On each arm of a drone, a motor controller's housing lies on top of a round carbon tube. Its front end is screwed to the motor; this piece must hold the other end down. Heights are from the tube's axis.

- Tube: 50 mm outside diameter. It already has a 19 mm hole for leads here and may take no more.
- Housing: 50 mm wide, underside at 25 mm. M3 threads in both flanks at a height of 36 mm, in two rows 50 mm apart along the tube.
- Cooling grooves start 43 mm up the flanks and must stay open.
- Housing, lid and controller together weigh about 0.5 kg.
- Vibration, spray and sun. 800 a year.

Since the tube may take no more holes, the holder goes round it. Tube and housing are both 50 mm wide, so one plain U fits both: a half circle of 25 mm inside radius with straight legs up the flanks.

The load is about 5 N at rest, and tens of newtons in vibration. Sheet of 1.5 mm in 5052 is ample, and it rolls to this radius without trouble. The blank is laser-cut with its four slots and then rolled, which needs no special tool. Bare aluminium corrodes where it lies wet against carbon, so the strap is anodised after rolling.

The legs end 42 mm up, 1 mm short of the cooling grooves. The strap is 70 mm long, which leaves 10 mm beyond each row of screws. That length also spreads the grip along the carbon tube.

The screws run across the tube: they press the legs to the housing, but do not draw the strap up against the tube. Round 3.4 mm holes would let it shift only 0.2 mm either way on M3 screws, and a rolled strap may be out by more, so it could sit slack and rattle. The four holes are therefore upright slots, 3.4 mm wide and 4.4 mm high, which allow 0.7 mm either way. The strap is pushed up hard against the tube while its screws are tightened, and friction under their heads then holds it there. Even 0.7 mm further up, the legs stay 0.3 mm short of the cooling grooves.

CAD program (build123d, mm):

```python
"""Controller strap."""

from build123d import *

THIN_SHEET = 1.5
TUBE_D = 50
STRAP_FROM = -178
STRAP_L = 70
STRAP_TOP = 42
STRAP_SCREW_X = (-168, -118)
STRAP_SCREW_Z = 36
STRAP_SLOT_H = 4.4  # upright slots let the strap be pushed up against the tube
CLEAR = {3: 3.4, 4: 4.5, 5: 5.5, 6: 6.6, 8: 9}

r = TUBE_D / 2
with BuildPart() as part:
    with BuildSketch(Plane.YZ.offset(STRAP_FROM)):
        for radius, mode in ((r + THIN_SHEET, Mode.ADD), (r, Mode.SUBTRACT)):
            Circle(radius, mode=mode)
            Rectangle(2 * radius, STRAP_TOP, align=(Align.CENTER, Align.MIN), mode=mode)
    extrude(amount=STRAP_L)
    with BuildSketch(Plane.XZ):
        with Locations(*[(x, STRAP_SCREW_Z) for x in STRAP_SCREW_X]):
            SlotOverall(STRAP_SLOT_H, CLEAR[3], rotation=90)
    extrude(amount=TUBE_D, both=True, mode=Mode.SUBTRACT)

result = part.part
```
